This cover closes the rear of a robot's large servo motor, around the round boss that carries the encoder. A separate cap then sits on top of it. All positions are from the motor's axis.

- Motor end: 130 mm across, eight-sided, with four 53 mm flats. A 0.8 mm squeezed rubber gasket lies on it.
- Boss: 60 mm in diameter. Its end stands 10 mm above the cover's seat, and the cover's top must be level with it.
- Cover screws: M3 at (57, 21) mm and every quarter turn from there.
- Cap screws: eight M3 at (±40, ±23) and (±23, ±40) mm. They pass through the cover into the motor.
- Each screw presses with up to 300 N.
- Motor heat up to 90 °C, oil mist, spatter.
- 3,000 a year.

Twelve screws clamp through this cover, eight of them only on their way to the motor. A hollow shell would sag under them, so each hole gets its own post from the roof to the seat. At its narrow end a post has about 31 mm² of section, and 300 N gives 10 MPa.

PBT with 30% glass stays stiff at 90 °C and stands oil. At 3,000 a year, moulding makes the posts, collar and walls in one shot from a two-plate mould.

The cover is 10 mm high to bring its top level with the boss. Walls and roof are 2.5 mm. The middle hole tapers from 61 mm to about 60.6 mm, so it slips over the boss and still leaves the mould, and a collar stiffens its edge. The outside follows the motor's eight sides with 2° of draft and a rounded top edge.

CAD program (CadQuery, mm):

```python
"""End cover."""

import math
import cadquery as cq

LARGE_SIDE = 130
END_COVER, OCTAGON_FLAT = 10, 53
CAP_WALL = 2.5
CAP_SCREW = (40, 23)
CAP_FILLET = CAP_WALL / 2  # in the inside corners of caps and end covers


def fourfold(corners):
    """Corners or places repeated every quarter turn."""
    return [(u * c - v * s, u * s + v * c) for c, s in ((1, 0), (0, 1), (-1, 0), (0, -1)) for u, v in corners]


def octagon(across, flat, r):
    corners = fourfold([(across / 2, -flat / 2), (across / 2, flat / 2)])
    return cq.Sketch().polygon([*corners, corners[0]]).vertices().fillet(r)


AXIS = [(0, 0)]
CAP_SCREWS = fourfold([CAP_SCREW, CAP_SCREW[::-1]])
END_COVER_SCREWS, ENCODER_BOSS = fourfold([(57, 21)]), 60


def tapered_pins(places, d, start, end):
    height = start - end
    pin = cq.Solid.makeCone(d / 2 - height * math.tan(math.radians(1)), d / 2, height)
    return cq.Workplane(origin=(0, 0, end)).pushPoints(places).eachpoint(lambda loc: pin.moved(loc), True)


def end_cover_skin():
    return (
        cq.Workplane()
        .placeSketch(octagon(LARGE_SIDE, OCTAGON_FLAT, 5))
        .extrude(END_COVER, taper=2)
        .faces(">Z")
        .edges()
        .fillet(CAP_FILLET + CAP_WALL)
        .cut(tapered_pins(CAP_SCREWS + END_COVER_SCREWS, 3.8, END_COVER + 1, -1))
        .cut(tapered_pins(AXIS, ENCODER_BOSS + 1, END_COVER + 1, -1))
    )


def end_cover_room():
    height = END_COVER - CAP_WALL + 1
    inner_flat = OCTAGON_FLAT - 2 * CAP_WALL * math.tan(math.radians(22.5))
    inside = (
        cq.Workplane(origin=(0, 0, -1))
        .placeSketch(octagon(LARGE_SIDE - 2 * CAP_WALL, inner_flat, 5 - CAP_WALL))
        .extrude(height, taper=2)
        .faces(">Z")
        .edges()
        .fillet(CAP_FILLET)
    )
    return (
        cq.Workplane(origin=(0, 0, -1))
        .box(LARGE_SIDE, LARGE_SIDE, height, centered=(True, True, False))
        .cut(tapered_pins(CAP_SCREWS + END_COVER_SCREWS, 7.5, END_COVER, -2))
        .cut(tapered_pins(AXIS, ENCODER_BOSS + 5, END_COVER, -2))
        .faces(">Z")
        .edges("%CIRCLE")
        .fillet(CAP_FILLET)
        .intersect(inside)
    )


result = end_cover_skin().cut(end_cover_room())
```
